Inside a hollow welded frame, two 2.28 mm steel side plates stand 138.4 mm apart and have to be kept square to each other and to the outer skin. This cross member does that at eight places, which makes 128 a year. The hollow is at least 70 mm deep, measured from the skin. Cables run through it lengthwise: the thickest is 14 mm and is drawn through with its plug on, 28 mm in diameter and 60 mm long. They are pulled by hand and must not be cut. No outside load acts on the member directly.

Keeping two plates square asks for a stiff frame rather than a full wall, and the cables need the middle. The part is a plate of 3.04 mm S235, 138.4 x 54 mm, set on edge against the skin.

Its window is 96 x 34 mm. The 28 mm plug passes with 6 mm to spare, and other cables lie beside it. Around the window 10 mm remains along the long edges and 21 mm at the ends, where the side plates are welded on. The window's corners have a 12 mm radius.

A 20 mm tab at each end reaches through the side plate, so the part locates itself, and the side plate that closes the frame is welded to it from outside. It is laser-cut and then tumbled, which takes the sharp edge off the window before any cable touches it.

CAD program (CadQuery, mm):

```python
"""Gusset."""

import cadquery as cq

SIDE = 2.28
BRACKET = 3.04
LOOP_W = 143
SKIN_W = LOOP_W - 2 * SIDE
TAB_L = 20
GUSSET_H, GUSSET_WINDOW = 54, (96, 34)


def cross_plate(length, thickness, tabs=(0,)):
    """A plate between the loop's sides, with tabs that reach through them."""
    plate = cq.Workplane("XY").rect(SKIN_W, length).extrude(thickness)
    reach = (
        cq.Workplane("XY")
        .pushPoints([(0, y) for y in tabs])
        .rect(LOOP_W, TAB_L)
        .extrude(thickness)
    )
    return plate.union(reach)


# cable way
window = (
    cq.Workplane("XY")
    .rect(*GUSSET_WINDOW)
    .extrude(BRACKET)
    .edges("|Z")
    .fillet(12)
)

result = cross_plate(GUSSET_H, BRACKET).cut(window)
```
